A servo at the end of a robot's arm nods the sensor head. This part links the servo's two output discs to the head. Datum: the tilt axis.

- Output discs: 26 mm across, their outer faces 53 mm apart, each with four M2.5 threads on an 18 mm circle.
- Head: a flat plate whose near face is 26 mm ahead of the axis, with M3 threads 5 mm either side of the middle, at the axis's height and 8 mm above it.
- As the head nods, the servo's case sweeps a radius of 21.2 mm about the axis. Nothing may touch it, screw heads included.
- The head carries up to 2.7 kg, 110 mm ahead of the axis. The servo gives 5.8 N m at its peak.
- Every gram counts at the end of a 1 m arm.
- Quantity: ten a year.

Two discs and a plate between them call for a U. It is laser-cut from 2 mm 5052-H32, which bends without cracking, and folded twice.

Ahead of the servo there are 26 - 21.2 = 4.8 mm. The web takes 2 mm and the M3 button heads inside it 1.65, which leaves 1.15 mm of air. Thicker sheet would eat that up.

The legs stand 53 mm apart inside and lie flat on the discs. They are 26 mm wide and end in a half circle round the axis, so they cover the discs and no more. Each has four 2.9 mm holes on the 18 mm circle. Both legs together have a section modulus of 2 x 2 x 26² / 6 = 450 mm³, so 5.8 N m gives 13 MPa.

The web has four 3.4 mm holes for the head's screws. Four, spread over 10 x 8 mm, also keep the head from twisting.

The web is loaded harder than the legs. The screws hold it in the middle and each leg twists its end with half the moment, 2.9 N m: 2900 x (3 + 1.8 x 2 / 26) / (26 x 2²) = 88 MPa of shear. 5052-H32 yields in shear at about 110 MPa, so the web bears the servo's peak with only a quarter to spare, and thinner sheet won't do.

The part in CadQuery (millimetres):

```python
"""Tilt bracket. z = 0 is the web's face against the head; the tilt axis runs along x at z = 26, and +y is up."""

import cadquery as cq

CLEAR = {2: 2.4, 2.5: 2.9, 3: 3.4, 4: 4.5, 5: 5.5, 6: 6.6}
SHEET = 2
TILT_SERVO = dict(across=35, length=66, along=48, nose=14, horn=26, pcd=18, feet=(24, 27))
HORN_T = 2.5
TILT_WEB = 24
WEB_SCREWS = [(5, 0), (-5, 0), (5, 8), (-5, 8)]


def servo_span(servo):
    return servo["along"] + 2 * HORN_T


def horn_bracket(servo, reach):
    """A U whose web lies on z = 0 and whose legs, at +x and -x, end round the servo's horns."""
    span, width, axis = servo_span(servo), servo["horn"], SHEET + reach
    inside = (
        cq.Workplane("XY", origin=(0, 0, SHEET))
        .box(span, width, reach, centered=(True, True, False))
        .edges("|Y and <Z")
        .fillet(SHEET)
    )
    leg_end = cq.Workplane("YZ", origin=(span / 2, 0, axis)).circle(width / 2).extrude(SHEET)
    return (
        cq.Workplane("XY")
        .box(span + 2 * SHEET, width, axis, centered=(True, True, False))
        .edges("|Y and <Z")
        .fillet(2 * SHEET)
        .cut(inside)
        .union(leg_end)
        .union(leg_end.mirror("YZ"))
        .copyWorkplane(cq.Workplane("YZ", origin=(span / 2 + SHEET, 0, axis)))
        .polarArray(servo["pcd"] / 2, 45, 360, 4)
        .hole(CLEAR[2.5])
    )


bracket = (
    horn_bracket(TILT_SERVO, TILT_WEB)
    .copyWorkplane(cq.Workplane("XY", origin=(0, 0, SHEET)))
    .pushPoints(WEB_SCREWS)
    .hole(CLEAR[3])
)

result = bracket
```
